Three segments spread inside the bore of a foil roll to grip it, and this part joins each segment's rib to its nylon pad and backs the pad. In the segment's middle position the rib is 50 mm wide and crowned to a radius of 193 mm, and the pad covers 90° from 208 to 245 mm radius; measured from the drum's guide plate, a 15 mm end flange takes the first 15 mm, the pad runs from 20 to 1,040 mm, ten M12 threads in the rib start at 80 mm and follow at 100 mm, and two M8 pad screws stand at 45 and 1,010 mm. A roll's 29.4 kN and a third of the 4 × 18 kN wedge force can press on one segment, 53 kN in all; rolls can be as narrow as 250 mm, but then weigh less; 48 a year.

The pad is far wider than the rib, so its sides need a stiff back. The shell is 15 mm S355 plate, laser-cut, rolled to fit the rib's 193 mm crown, and drilled after its flange is welded on. It spans 94°, 2° more than the pad on each side, so the pad's edges are fully carried.

Each wing reaches about 122 mm past the rib and takes 53 × 122/294 = 22 kN at 61 mm, or 1.34 kN m. If only 250 mm of length carried all that, more than so narrow a roll can bring, the stress would be 1.34 kN m/9.4 cm³ = 143 MPa, less than half of what S355 bears.

Ten 13.5 mm holes take the rib's M12 screws. Each has a flat seat 2 mm deep, since a head would rock on the curve. The heads still stand 10 mm proud and key the pad against sliding. Two M8 threads hold the pad down.

The part in build123d (millimetres):

```python
"""Segment shell. y runs along the drum's axis toward the guide plate, whose near face is at y = 535; z points out through the segment's middle."""

import math
from build123d import *

def spoke(radius, angle, centre=(0, 0)):
    return centre[0] + radius * math.cos(math.radians(angle)), centre[1] + radius * math.sin(math.radians(angle))


UP = (0, 0, 1)
REAR = (1, 0, 0)
FAR = (0, 1, 0)
CUT = Mode.SUBTRACT
CLEARANCE = {4: 4.5, 5: 5.5, 6: 6.6, 8: 9, 10: 11, 12: 13.5, 16: 17.5, 20: 22}  # ISO 273 medium
COUNTERBORE = {4: 8, 5: 10, 6: 11, 8: 15, 10: 18, 12: 20, 16: 26, 20: 33}
DRUM_YS = (-505, 515)
DRUM_RS = (193, 208, 245)
SEGMENT_HALF_ANGLE = 45
RIB_FOOT = 100
SEGMENT_SCREW_YS = range(-445, 456, 100)
PAD_SCREW_YS = (-475, 490)
SHELL_SCREW_SEAT = DRUM_RS[1] - 2
GUIDE_PLATE_YS = (535, 565)


def closed(runs):
    """A face bounded by points and three-point arcs, with straight lines between them."""
    edges = [Edge.make_three_point_arc(*run) for run in runs if len(run) == 3]
    edges += [Edge.make_line(a[-1], b[0]) for a, b in zip(runs, runs[1:] + runs[:1]) if (Vector(a[-1]) - Vector(b[0])).length > 1e-5]
    return Face(Wire.combine(edges)[0])


def rounded(corners):
    """A polygon; a third number rounds that corner."""
    spots, runs = [Vector(c[:2]) for c in corners], []
    for k, (corner, spot) in enumerate(zip(corners, spots)):
        if len(corner) == 2 or not corner[2]:
            runs.append([spot])
            continue
        a, b = (spots[k - 1] - spot).normalized(), (spots[(k + 1) % len(spots)] - spot).normalized()
        half = math.acos(a.dot(b)) / 2
        back = corner[2] / math.tan(half)
        runs.append([spot + a * back, spot + (a + b).normalized() * corner[2] * (1 / math.sin(half) - 1), spot + b * back])
    return closed(runs)


def sector(inner, outer, half_angle):
    return closed([[spoke(outer, 90 + a * half_angle) for a in (-1, 0, 1)], [spoke(inner, 90 + a * half_angle) for a in (1, 0, -1)]])


def prism(axis, span, *outlines, mode=Mode.ADD):
    """Extrudes sketches along an axis, from one level to the other."""
    plane, way = {"x": (Plane.YZ, REAR), "y": (Plane.XZ, FAR), "z": (Plane.XY, UP)}[axis]
    start = Pos(Vector(way) * min(span)) * plane.location
    extrude([(o if isinstance(o, Face) else rounded(o)).moved(start) for o in outlines], amount=abs(span[1] - span[0]), dir=way, mode=mode)


def disc(axis, span, diameter, *centres, mode=Mode.ADD):
    prism(axis, span, *[Face(Wire.make_circle(diameter / 2, Plane((*c, 0)))) for c in centres or [(0, 0)]], mode=mode)


def bore(axis, span, diameter, *centres):
    disc(axis, span, diameter, *centres, mode=CUT)


with BuildPart() as piece:
    prism("y", (DRUM_YS[0], GUIDE_PLATE_YS[0] - 15.1), sector(*DRUM_RS[:2], SEGMENT_HALF_ANGLE + 2))
    through, spots = (RIB_FOOT, DRUM_RS[2]), [(0, y) for y in SEGMENT_SCREW_YS]
    bore("z", through, CLEARANCE[12], *spots)
    bore("z", (SHELL_SCREW_SEAT, through[1]), COUNTERBORE[12], *spots)
    bore("z", through, 8, *[(0, y) for y in PAD_SCREW_YS])

result = piece.part
```
